- Connects one leg of a thermocouple to its feedthrough pin, inside the vacuum of a furnace source.
- Datum: the pin's axis and the end of the alumina bush threaded on the pin. The pin is 1.5 mm thick and ends 5 mm past the bush.
- The leg is bare tungsten-rhenium wire, 0.5 mm thick. It arrives from the pin's free end and lies against the pin, axes 1 mm apart.
- The bush is 3 mm outside and loose; this part must keep it on the pin.
- In one of two places, the other leg's pin runs 6.4 mm away in a 3 mm bush.
- A tool can reach in from the side opposite the wire. The joint is undone whenever the furnace comes out.
- It carries a signal only, and a few grams of wire and sleeves.
- 1e-10 mbar after a 250 °C bakeout, so no trapped air.
- Two per source, 80 a year.

Wire and pin should touch each other directly, so that the signal needn't pass through the clamp. A set screw therefore pushes the pin onto the wire, and the wire onto the clamp's wall.

The bore is 2.1 mm. Beside it a 0.6 mm hole breaks into it and forms a groove 0.4 mm deep. The 0.5 mm wire stands 0.1 mm proud there: it can't roll round the pin, yet the pin bears on it before reaching the wall.

An M2 × 2 screw enters opposite the groove. Pressed home, it has 1.5 mm of thread in the wall and ends 0.45 mm below the 6 mm outside. That outside leaves about 2 mm to the neighbouring bush. The threaded hole opens into the bore, so no air is trapped behind the screw. A plain stainless screw won't do: after a bakeout it can seize in the dry 316L thread, and the furnace then can't be disconnected. The screw is therefore silver-plated: the soft silver keeps steel off steel and withstands the bakeout. The layer is 3 µm thick, which a standard M2 thread has room for.

At 4.5 mm long, the clamp fits on the bare pin, and its end face stops the 3 mm bush.

It is turned from 316L bar, which suits vacuum and bakeout; its holes are drilled in a jig, and the cross hole is tapped. Eighty a year justify no tooling beyond that.

The model, in CadQuery:

```python
"""Sensor clamp.

The origin is on the bore's axis, in the end face toward the bush. The clamped pin's axis lies at x = -0.2,
and the bush ends at z = -0.5 when the clamp is flush with the pin's free end.
"""

import cadquery as cq

CLAMP_D = 6
CLAMP_L = 4.5
CLAMP_BORE = 2.1
CLAMP_SCREW = 2  # M2, for a silver-plated set screw: a plain one can seize in the bakeout
CLAMP_GROOVE, CLAMP_GROOVE_AT = 0.6, 1.15  # the wire lies in this groove, and the screw presses the pin on it

screw = (
    cq.Workplane("YZ", origin=(0, 0, CLAMP_L / 2))
    .circle(CLAMP_SCREW / 2)
    .extrude(CLAMP_D)
)

clamp = (
    cq.Workplane("XY")
    .circle(CLAMP_D / 2)
    .extrude(CLAMP_L)
    .edges("%CIRCLE")
    .chamfer(0.3)
    .faces(">Z")
    .workplane(origin=(0, 0, CLAMP_L))
    .hole(CLAMP_BORE)
    .pushPoints([(-CLAMP_GROOVE_AT, 0)])
    .hole(CLAMP_GROOVE)
    .cut(screw)
)

result = clamp
```
